In a 10 kV transformer, neighbouring high-voltage coils stand only 11 mm apart in oil and must withstand a 75 kV impulse, so the gap between them needs a solid barrier held midway by 4 mm spacer strips on both sides. The coils are ovals 370 mm high whose facing sides are flat from 40 mm on one side of the core's middle plane to 45 mm on the other, and then curve away at 147 mm radius; the core's yokes close the gap above and below, 400 mm apart, and the barrier is lowered into place before the upper yoke is fitted. It carries no load, is dried and filled with oil along with the coils, works at up to about 100 °C, and is needed 600 times a year.

Thin layers of oil withstand more voltage per millimetre than one thick layer, so the barrier's job is to split the gap. The 4 mm strips on each side leave 11 − 8 = 3 mm for it.

Pressboard suits the place: it soaks up oil, dries with the coils and keeps its strength at their temperature. The sheet is die-cut as a plain rectangle with no holes, since any hole would be a direct path through it.

- At 398 mm it has 2 mm of play in the window. With none, a sheet cut 0.5 mm too tall would hold the upper yoke 0.5 mm off the limbs. Standing on the lower yoke, it reaches 15 mm past the coils at the bottom and 13 mm at the top, which lengthens the way round.
- At 200 mm wide it runs at least 55 mm past the flat sides at each edge. There the coils have curved away by 147 − √(147² − 55²) = 10.7 mm each, and the gap has grown to about 32 mm.

The impulse strength is still to be tested.

The model, in CadQuery:

```python
"""Phase barrier."""

import cadquery as cq

WINDOW_H = 400
PHASE_BARRIER_PLAY = 2  # lets the upper yoke down onto the limbs
BOARD_T = 3
PHASE_BARRIER_W = 200

result = cq.Workplane("XY").box(
    PHASE_BARRIER_W, WINDOW_H - PHASE_BARRIER_PLAY, BOARD_T, centered=(True, True, False)
)
```
